A patient lift's main actuator stands on a pivot at the foot of the mast. A pair of identical supports holds that pivot, one on each side.

- The datum is the corner where the mast's flat front face meets the crossmember's top face. The crossmember runs 60 mm forward from there, and its edge at the corner is rounded to 5 mm.
- Pivot axis: 28 mm forward and 20 mm up, horizontal, for a 10 mm bolt.
- The actuator's foot is 44 mm wide. The supports' inner faces stand 45 mm apart.
- On one side the motor begins 34 mm from the centre plane.
- The actuator pushes down with 6,000 N or pulls up with 4,000 N, leaning 7 to 13° forward.
- The supports should also brace the mast against the crossmember.
- Mast and crossmember are of weldable steel, and are welded together where they meet.
- Before the supports go on, a leg fork is welded to each end of the crossmember, 157 mm from the centre plane. It is as wide as the crossmember and stands 48 mm above its top face.
- 800 a year.

Each lug takes half the load: 3,000 N down or 2,000 N up. A flat plate in line with the force carries that without bending, so I laser-cut it from 5 mm S235.

The eye has a 17 mm radius round a 10 mm hole. Bearing pressure is 3,000 / (10 × 5) = 60 MPa. In pull, the section beside the hole sees 2,000 / (24 × 5) = 17 MPa.

The plate has one edge on each neighbour, 39 mm up the mast and 49 mm along the crossmember, so it works as a corner brace as well. The corner between them is cut off by 5 mm to pass the weld between mast and crossmember, which lies in the groove at the rounded edge. With 45 mm between the lugs, their outer faces lie 27.5 mm from the centre plane, 6.5 mm short of the motor.

The laser cuts the bolt hole too, because the leg forks would stand in the way of a drill after welding. Both lugs are welded on with a short 10 mm pin through their holes and a 45 mm spacer between them, so that weld distortion can't put the two out of line.

The model, in FreeCAD:

```python
"""Lift lug. Carries the actuator's foot, and braces the mast against the crossmember.

Drawn flat, with x forward and y up; the corner that is the brief's datum lies at (-30, 90).
The bolt hole is laser-cut with the outline.
"""

from math import acos, atan2, cos, degrees, hypot, radians, sin

import FreeCAD as App
import Part
from FreeCAD import Vector

TUBE = 60
CROSS_Z = 60
MAST_X = -60
MAST_FRONT = MAST_X + TUBE / 2
LIFT_FOOT = (-2, 110)
LIFT_LUG_T = 5
SHOULDER_D = 10


def polar(length, angle, start=(0, 0)):
    return Vector(start[0] + length * cos(radians(angle)), start[1] + length * sin(radians(angle)), 0)


def wrap(circles):
    """A plate's outline drawn counter-clockwise round circles (x, y, r): r = 0 is a corner, r < 0 a hollow."""
    tangents, edges = [], []
    for a, b in zip(circles, [*circles[1:], circles[0]]):
        way = degrees(atan2(b[1] - a[1], b[0] - a[0]) - acos((a[2] - b[2]) / hypot(b[0] - a[0], b[1] - a[1])))
        tangents.append((polar(a[2], way, a), polar(b[2], way, b), way))
    for c, before, (start, end, way) in zip(circles, [tangents[-1], *tangents], tangents):
        if c[2]:
            sweep_angle = (way - before[2]) % 360 - 360 * (c[2] < 0)
            edges.append(Part.Arc(before[1], polar(c[2], before[2] + sweep_angle / 2, c), start).toShape())
        edges.append(Part.LineSegment(start, end).toShape())
    return Part.Face(Part.Wire(edges))


foot = CROSS_Z + TUBE / 2
lug = wrap([(MAST_FRONT, foot + 44, 0), (MAST_FRONT, foot + 5, 0), (MAST_FRONT + 5, foot, 0), (24, foot, 0), (*LIFT_FOOT, 17)]).extrude(Vector(0, 0, LIFT_LUG_T))
lug = lug.cut(Part.makeCylinder(SHOULDER_D / 2, LIFT_LUG_T, Vector(*LIFT_FOOT, 0)))

result = lug
Part.show(result)
```
